- Job: carry the edge of a removable lid over the camera of a survey aeroplane, and stiffen the opening.
- Opening: 122 mm long and 116 wide, corner radius 14, in a 1.3 mm ASA deck. The deck is crowned and falls about 7 mm from the centreline to the opening's side edges.
- Lid: 0.4 mm smaller all round, flush with the deck, held by two M3 x 6 screws on the centreline, 55 mm ahead of and behind the opening's middle.
- The ledge is fitted from below.
- A camera 62 long and 100 wide must lift out through it. Its middle lies 17 mm ahead of the opening's middle.
- Load: hands leaning on the edge, and the lid's screws opened at every camera change.
- 30 a year.

The ledge has to follow a crowned deck, hold threads and leave room for the camera. Printed PA12 does this in one piece, and 30 a year would never pay for a mould. I print it on edge, so that the curved bonding face shows no steps.

The ring reaches 5 mm outside the opening for the bond and 4 mm inside it to carry the lid. It is 3 mm thick. At its inner edge a rim 3 mm wide goes 10 mm deep, which stiffens the thin deck without taking more of the opening.

That leaves 114 x 108 mm inside, so the camera has 4 mm at each side. The two screw bosses are 9 mm across and reach inward of the rim. The front one clears the camera by 2.5 mm. Each has a 4 mm hole for a heat-set M3 insert, because a thread cut in nylon would wear with repeated opening.

The model, in FreeCAD:

```python
"""Lid ledge. Bonded under the deck's edge, which its rim stiffens; its two bosses hold heat-set inserts M3.

x points forward and z up, from the aeroplane's origin: the opening's middle lies at x = 165, y = 0, and the deck's top there at about z = 455.
"""

import math
import FreeCAD as App
import Part
from FreeCAD import Vector

SIDES = (1, -1)
GLUE = 0.1  # bond line
WING_Z = 440
BELLY_Z, SEAM_Z, POD_WALL, POD_DRAFT = 260, 345, 1.3, 3
POD_REAR, HATCH_X, POD_NOSE = -340, 240, 805
POD_ROWS = [  # x, half width, bottom, top, and fullness above and below with half the belly's flat
    (POD_REAR, 106, 264, 443, (3.5, 4.5, 1)), (-325, 106, 264, 443, (3.5, 4.5, 1)), (-240, 112, BELLY_Z, 451, (4, 3, 76)), (40, 113, BELLY_Z, 456, (3.5, 3.6, 76)),
    (HATCH_X, 113, BELLY_Z, 454, (2.5, 3.6, 76)), (420, 113, BELLY_Z, 466, (2.4, 3.6, 76)), (590, 107, BELLY_Z, 453, (2.3, 3.2, 70)), (660, 99, BELLY_Z, 439, (2.2, 3.4, 38)),
    (705, 89, 264, 426, (2.15, 3.4, 10)), (755, 71, 277, 404, (2.1, 2.9, 1)), (785, 48, 296, 383, (2.05, 2.5, 1)), (800, 24, 320, 363, (2, 2.2, 1)), (POD_NOSE, 6, 338, 349, (2, 2, 1))]
LID_X = 165
LID_L = 122
LID_W = 116
LID_R = 14
LID_LEDGE = 4
LEDGE_T = 3
LEDGE_RIM = 10


def tan(angle):
    return math.tan(math.radians(angle))


def spline(points, start, end):
    """A cubic edge through points at whole parameters, with the derivatives start and end at its ends."""
    n = len(points) - 1
    poles = [points[0], points[0] + start * (1 / 3), *points[1:-1], points[-1] - end * (1 / 3), points[-1]]
    for _ in range(40):  # settles the inner poles until the curve meets every point
        for i in range(1, n):
            a = 1 / 4 if i == 1 else 1 / 6
            b = 1 / 4 if i == n - 1 else 1 / 6
            poles[i + 1] = (points[i] - poles[i] * a - poles[i + 2] * b) * (1 / (1 - a - b))
    curve = Part.BSplineCurve()
    curve.buildFromPolesMultsKnots(poles, [4] + [1] * (n - 1) + [4], [float(k) for k in range(n + 1)], False, 3)
    return curve.toShape()


def arch(x, half, high, power, flat, slope, mid):
    """The edges of a section above or below its widest line at height mid, with a flat in their middle. Fullness 2 is an ellipse and 6 nearly square; it leans in by slope."""
    lean = min(slope * abs(high), 0.6 * half)
    turns = [k * math.pi / 400 for k in range(401)]
    rise = [abs(math.sin(t)) ** (2 / power) if 0 < k < 400 else 0 for k, t in enumerate(turns)]
    fine = [Vector(x, (half - flat - lean * r) * math.copysign(round(abs(math.cos(t)), 9) ** (2 / power), math.cos(t)), mid + high * r) for t, r in zip(turns, rise)]
    run = [0]
    for a, b in zip(fine, fine[1:]):
        run.append(run[-1] + (b - a).Length)
    points, i = [fine[0]], 0
    for k in range(1, 16):
        s = run[-1] * k / 16
        while run[i + 1] <= s:
            i += 1
        points.append(fine[i] + (fine[i + 1] - fine[i]) * ((s - run[i]) / (run[i + 1] - run[i])))
    points.append(fine[-1])
    start, level, end = (along.normalize() * (run[-1] / 16) for along in (Vector(0, -lean, high), Vector(0, -1, 0), Vector(0, -lean, -high)))
    if not flat:
        return [spline(points, start, end)]
    left = [p + Vector(0, flat, 0) for p in points[:9]]
    right = [p - Vector(0, flat, 0) for p in points[8:]]
    return [spline(left, start, level), Part.makeLine(left[-1], right[0]), spline(right, level, end)]


def ring(x, half, z0, z1, above, below, flat=0, slope=0, mid=0):
    """A section across x."""
    return Part.Wire([*arch(x, half, z1 - mid, above, 0, slope, mid), *arch(x, half, z0 - mid, below, flat, slope, mid)])


def even(rows, count):
    """Rows at even steps, on curves that pass through the given ones and never overshoot them."""
    steps = [math.hypot(b[0] - a[0], max(abs(v - u) for u, v in zip(a[1:4], b[1:4]))) for a, b in zip(rows, rows[1:])]
    rates = [[(v - u) / h for u, v in zip(a, b)] for a, b, h in zip(rows, rows[1:], steps)]
    slopes = [rates[0], *([2 * p * q / (p + q) if p * q > 0 else 0 for p, q in zip(a, b)] for a, b in zip(rates, rates[1:])), rates[-1]]
    out = []
    for i in range(count):
        s, k = i * sum(steps) / (count - 1), 0
        while k < len(steps) - 1 and s > steps[k]:
            s, k = s - steps[k], k + 1
        t, h = s / steps[k], steps[k]
        out.append([(1 + 2 * t) * (1 - t) ** 2 * a + t * (1 - t) ** 2 * h * p + t * t * (3 - 2 * t) * b + t * t * (t - 1) * h * q for a, b, p, q in zip(rows[k], rows[k + 1], slopes[k], slopes[k + 1])])
    return out


def shrunk(rows, wall):
    """The rows of the room behind a wall."""
    out = []
    for k, row in enumerate(rows):
        a, b = rows[max(k - 1, 0)], rows[min(k + 1, len(rows) - 1)]
        slopes = [(b[i] - a[i]) / (b[0] - a[0]) for i in (1, 2, 3)]
        along = (slopes[0] + (slopes[2] - slopes[1]) / 2) / 2
        back = wall * along / math.hypot(1, along)
        fuller = [n + wall * (1 - 2 ** (1 / n - 0.5)) * n * n / (0.62 * max(row[1], 80)) for n in row[4:6]]  # keeps the wall even round the corners
        out.append([row[0] + back, *(row[i + 1] + sign * wall * math.hypot(1, s) + s * back for i, (sign, s) in enumerate(zip((-1, 1, -1), slopes))), *fuller, *row[6:]])
    return out


def lofted(rows, mid, draft=0):
    return Part.makeLoft([ring(*row, slope=tan(draft), mid=mid) for row in rows], True, False, False, 8)


POD_MID = SEAM_Z - 1


def pod_rows(wall=0):
    rows = [(*row[:4], *row[4]) for row in POD_ROWS]
    return shrunk(even([(POD_REAR - 20, *rows[0][1:]), *rows], 64), wall)


def pod_loft(wall=0):
    return lofted(pod_rows(wall), POD_MID, POD_DRAFT)


def on_skin(skin, x):
    """The place on top of the pod at x, and the normal there, which points out."""
    ray = Part.makeLine(Vector(x, 0, POD_MID), Vector(x, 0, POD_MID + 200))
    spot = max((v.Point for v in skin.common(ray).Vertexes), key=lambda p: p.z)
    top = max(skin.Faces, key=lambda f: f.CenterOfMass.z)
    return spot, top.normalAt(*top.Surface.parameter(spot))


def lid_room(grow=0):
    length, width, height = LID_L + 2 * grow, LID_W + 2 * grow, 40
    room = Part.makeBox(length, width, height, Vector(LID_X - length / 2, -width / 2, WING_Z - 10))
    return room.makeFillet(LID_R + grow, [e for e in room.Edges if abs(e.Length - height) < 1e-6])


def under_lid(wall):
    return lofted([row for row in pod_rows(wall) if abs(row[0] - LID_X) < LID_L], POD_MID, POD_DRAFT)


def lid_places():
    skin = pod_loft()
    return [on_skin(skin, LID_X + side * (LID_L / 2 - 6)) for side in SIDES]


ledge = lid_room(LID_LEDGE + 1).cut(lid_room(-LID_LEDGE))
ledge = ledge.cut(under_lid(POD_WALL + GLUE + LEDGE_T).cut(lid_room(LEDGE_T - LID_LEDGE)))
ledge = ledge.cut(under_lid(POD_WALL + GLUE + LEDGE_RIM))
for spot, normal in lid_places():
    ledge = ledge.fuse(Part.makeCylinder(4.5, 8, spot, normal * -1))
    ledge = ledge.cut(Part.makeCylinder(2, 7, spot, normal * -1))
ledge = ledge.common(under_lid(POD_WALL + GLUE))

result = ledge.removeSplitter()
Part.show(result)
```
